This part forms one side of a hollow pedestal that carries a robot's main beam on top of a moulding press; an opposite half closes it across the mid-plane x = 0. It stands on a steel plate at z = 0, carries another at z = 597.5 mm, and joins two upright steel gussets, 12 mm thick and centred on x = 0, which reach in from the ends as far as y = ±305 mm. Bolts at x = 92 mm need a socket 34 mm across, so nothing may pass x = 75 mm. In a crash the pedestal as a whole takes a tipping moment of 17.5 kN m about the y axis; the hall is dry and dusty, and 600 are needed a year.

The moment tips the pedestal across its narrow side, so the steel belongs far out from x = 0, short of the bolts. I bend a shallow channel from 6 mm S235: a broad wall with its outer face at x = 60 mm, and two flanges that turn back to x = 6 mm, where they butt against the gussets' side faces and are welded.

The two broad walls alone have a section modulus of about 2 × 622 × 6 × 57² / 60 = 404,000 mm³. The crash then gives 17.5 kN m / 404,000 mm³ = 43 MPa, far below the steel's 235 MPa.

The channel is 650 mm long, so the gussets reach 14 mm past its flanges' inner faces. It is 597.5 mm high, and the bends have an inner radius of 8 mm. Laser cutting and two bends need no tool of their own. The shell is stress relieved and painted with the finished weldment.

CAD program (build123d, mm):

```python
"""Riser shell."""

from collections import namedtuple
from build123d import *

UP = Vector(0, 0, 1)
BEAM_AT = Vector(0, 0, 2820)
SEAT_STOCK = 2.5  # milled off each of the 20 mm plates under and on top of the shell after welding; it takes up the weldment's bow and twist
RISER_FOOT = 2205
RISER_T = 20 - SEAT_STOCK
RISER_HEAD = BEAM_AT.Z - RISER_T
PEDESTAL_W, PEDESTAL_L, PEDESTAL_H, PEDESTAL_WALL, PEDESTAL_BEND = 120, 650, RISER_HEAD - RISER_FOOT, 6, 8
GUSSET_T = 12
BOX_W = 110
BOX_T = 2
COVER_TO = 180
COVER_T = 3
CABINET_W = 320
CABINET_H = 168
CABINET_T = 2
PANEL_W = 280
PANEL_H = 16
PANEL_T = 2.5
Fold = namedtuple("Fold", "plane line thick radius")  # bent sheet: its middle line on a plane, thickness, inner radius


def folded(fold):
    with BuildLine() as middle:
        FilletPolyline(*fold.line, radius=fold.radius + fold.thick / 2)
    with BuildSketch(fold.plane) as section:
        trace(middle.edges(), fold.thick)
    return section.sketch


_x, _y = (PEDESTAL_W - PEDESTAL_WALL) / 2, (PEDESTAL_L - PEDESTAL_WALL) / 2
RISER_SHELL = Fold(Plane.XY, [(GUSSET_T / 2, -_y), (_x, -_y), (_x, _y), (GUSSET_T / 2, _y)], PEDESTAL_WALL, PEDESTAL_BEND)
_x, _z = (CABINET_W - CABINET_T) / 2, CABINET_H - CABINET_T / 2
_x, _z = (PANEL_W - PANEL_T) / 2, PANEL_H - PANEL_T / 2
_y = (BOX_W - BOX_T) / 2
_x, _y = COVER_TO - COVER_T / 2, (BOX_W + COVER_T) / 2

with BuildPart() as shell:
    extrude(folded(RISER_SHELL), PEDESTAL_H, dir=UP)

result = shell.part
```
